- Carries the motor and two blowers of a ducted air conditioner, and parts the suction side from the supply duct.
- Datum: middle of the cabinet's rear bottom edge; x lengthwise, y forwards, z up.
- It lies against the front panel's inner face, at y 746. The duct opening there is 872 × 238 mm, centred on z 205.
- Eight M6 studs point backwards from the panel: x ±92 and ±420, z 39 and 334. Their nuts have 14.2 mm flanges.
- Room: x ±463, between foam linings; z 12 to 362. Within it, the points of 4.2 mm tapping screws stand 7.5 mm out of the panel's inner face, at z 18 and 354, x ±92 and ±420.
- Blowers at x ±254: outlets 232 mm wide, z 85 to 325. Screws 127 mm to either side of each centre, at z 115, 205 and 295.
- Motor support: M6 bolts at x ±78, z 110 and 300.
- The fan set overhangs to the rear, with a moment of about 28 Nm.
- A fitter, working from behind and below, must take it out with the duct in place and the nuts still on the studs.
- Cold, damp air. 3,000 a year.

Taking the deck out past nuts that stay on calls for keyholes. Each of the eight has a 6.6 mm slot and, 12 mm to one side, a 16 mm hole that passes the 14.2 mm nut flange. The fitter slackens the nuts, slides the deck 12 mm and draws it back.

The overhang tries to tip the deck off the panel. Over the studs' 295 mm height, 28 Nm becomes 95 N, shared by the four upper studs.

The plate is 1.5 mm galvanised steel, turret punched and folded, with 15 mm lips turned back along top and bottom to stiffen it. Its stiffness with the motor running is still to be tested.

At 900 × 327 mm it covers the duct opening with 14 mm to spare at each end. The keyholes all lie outside that opening, so they let no air through. Two windows of 232 × 228 mm pass the blowers' air.

CAD program (OpenSCAD, mm):

```openscad
// Fan deck.

$fn = 96;

DEPTH = 748;
T = 1; // sheet
COLLAR_Z = 205;
CLEAR = 4.8;
BOLT_CLEAR = 6.6;
FAN_X = 254;
DECK_T = 1.5; // the deck's inner bend radius is DECK_T
DECK_W = 900;
DECK_Z = [22, 349];
DECK_LIP = 15;
OUTLET_H = 228;
DECK_STUD_X = [92, 420];
DECK_STUD_Z = [39, 334];
KEYHOLE_D = 16;
KEYHOLE_SLIDE = 12;
DECK_Y = DEPTH - 2 * T - DECK_T;
SUPPORT_BOLTS = [156, 190];
SCROLL_W = 232;
SIDES = [1, -1];
eps = 0.1;

SCROLL_SCREWS = [for (f = SIDES, s = SIDES, z = [-90, 0, 90])
    [f * FAN_X + s * (SCROLL_W / 2 + 11), COLLAR_Z + z]];
DECK_BOLTS = [for (a = SIDES, b = SIDES)
    [a * SUPPORT_BOLTS[0] / 2, COLLAR_Z + b * SUPPORT_BOLTS[1] / 2]];
DECK_STUDS = [for (x = DECK_STUD_X, s = SIDES, z = DECK_STUD_Z) [s * x, z]];

low = DECK_Z[0];
high = DECK_Z[1];
face = DECK_Y + DECK_T;

// Side view (y, z) of a block with rounded front edges
module block_profile(rear, front, bottom, top, r) {
    hull() {
        translate([rear, bottom])
            square([front - r - rear, top - bottom]);
        for (z = [bottom + r, top - r])
            translate([front - r, z])
                circle(r);
    }
}

// Bent sheet: a block with rounded front edges, hollowed from the rear
module deck() {
    rotate([90, 0, 90])
        linear_extrude(DECK_W, center = true)
            difference() {
                block_profile(face - DECK_LIP, face, low, high, 2 * DECK_T);
                block_profile(face - DECK_LIP - eps, DECK_Y, low + DECK_T, high - DECK_T, DECK_T);
            }
}

// Front view (x, z) of all openings
module openings() {
    // fan outlets
    for (s = SIDES)
        translate([s * FAN_X, COLLAR_Z])
            square([SCROLL_W, OUTLET_H], center = true);

    // keyholes
    for (p = DECK_STUDS)
        translate(p) {
            hull()
                for (x = [-KEYHOLE_SLIDE, 0])
                    translate([x, 0])
                        circle(d = BOLT_CLEAR);
            translate([-KEYHOLE_SLIDE, 0])
                circle(d = KEYHOLE_D);
        }

    // scroll screws and support bolts
    for (p = SCROLL_SCREWS)
        translate(p)
            circle(d = CLEAR);
    for (p = DECK_BOLTS)
        translate(p)
            circle(d = BOLT_CLEAR);
}

difference() {
    deck();
    translate([0, face + eps, 0])
        rotate([90, 0, 0])
            linear_extrude(DECK_T + 2 * eps)
                openings();
}
```
